- End cap on the outside of a folding knife's handle, at the rear. It takes knocks and backs up two cross pins.
- Positions are from the knife's pivot and the handle's centre line.
- Sits on a brass liner whose rounded end (18 mm radius) is 129.5 mm back; the liner is 10.4 mm either side of the centre line at 108 mm back and widens rearward by 1 degree a side.
- A wooden cover butts against it at 108 mm.
- Rear pin, 2.97 mm: 123 mm back, on the centre line. It is peened on this cap's outer face and pushes sideways with up to 150 N.
- Cord-loop rivet, 1.9 mm: 124.5 mm back, 6.3 mm toward the back edge. It pulls with 50 N, half of the loop's 100 N.
- The loop's flat eye swings over the outer face; its inside is 3.2 mm above the liner.
- Salt water, pocket wear. 1,000 a year.

Nickel silver resists salt water, solders readily to brass and polishes well, so the cap is milled from flat bar of that alloy and soldered to the liner, with the two pins crossing the joint.

It is 3 mm thick, which leaves the swinging eye 0.2 mm. Bearing is light: 150 / (3 × 3) = 17 MPa at the rear pin, 50 / (2 × 3) = 8 MPa at the rivet.

The rear pin's 3 mm hole is countersunk to 3.6 mm, so that the peened head fills it and holds the cap down. The rivet's 2 mm hole is plain, because its head lies outside the eye.

A 1.5 mm bevel runs round the outer edges, for pocket and palm, but not along the joint with the wood. Three grooves 0.25 mm deep cross the face near that joint. Bevels and grooves are all cut from the same side.

CAD program (OpenSCAD, mm):

```openscad
// Plain rear bolster.

$fn = 96;

REAR = -129.5;
END_R = 18;
HALF = 8.5;  // half its height at the pivot
TAPER = 1;   // degrees a side
SCALE_REAR = -108;
BOLSTER = 3;
BEVEL = 1.5;
GROOVES = 3;
GROOVE_PITCH = 0.8;
GROOVE_DEPTH = 0.25;
REAR_GROOVE = -110.6;
REAR_PIN = [-123, 0];
BAIL_PIN = [-124.5, 6.3];
PIVOT_D = 3;
PIN_D = 2;
PIVOT_HEAD = 3.6;

eps = 0.01;

function half(x) = HALF - x * tan(TAPER);

// The round rear end, bevelled at the top.
module end() {
    translate([REAR + END_R, 0, 0])
        rotate_extrude($fn = 360)
            polygon([
                [0, 0], [END_R, 0], [END_R, BOLSTER - BEVEL],
                [END_R - BEVEL, BOLSTER], [0, BOLSTER]
            ]);
}

// The handle's outline between two places.
module outline(x0 = REAR - 1, x1 = SCALE_REAR) {
    intersection() {
        linear_extrude(BOLSTER)
            polygon([[x0, -half(x0)], [x1, -half(x1)], [x1, half(x1)], [x0, half(x0)]]);
        end();
    }
}

// Cutter for the bevel along the tapered +y side.
module side_bevel() {
    translate([0, HALF, BOLSTER])
        rotate([0, 0, -TAPER])
            translate([REAR - 1, 0, 0])
                rotate([90, 0, 90])
                    linear_extrude(SCALE_REAR - REAR + 2)
                        polygon([[-BEVEL - eps, eps], [eps, -BEVEL - eps], [eps, eps]]);
}

// V-cuts across the handle.
module vees(first, z, depth, count = 1) {
    for (i = [0 : count - 1])
        translate([first + i * GROOVE_PITCH, 0, z])
            rotate([90, 0, 0])
                cylinder(r = depth, h = 4 * HALF, center = true, $fn = 4);
}

module hole(d) {
    translate([0, 0, -eps])
        cylinder(d = d, h = BOLSTER + 2 * eps);
}

// Through hole with a 90 degree countersink at the top.
module csk_hole(d, head) {
    hole(d);
    translate([0, 0, BOLSTER - head / 2])
        cylinder(r1 = 0, r2 = head / 2 + eps, h = head / 2 + eps);
}

difference() {
    outline();
    side_bevel();
    mirror([0, 1, 0]) side_bevel();
    vees(REAR_GROOVE, BOLSTER, GROOVE_DEPTH, GROOVES);
    translate(REAR_PIN) csk_hole(PIVOT_D, PIVOT_HEAD);
    translate(BAIL_PIN) hole(PIN_D);
}
```
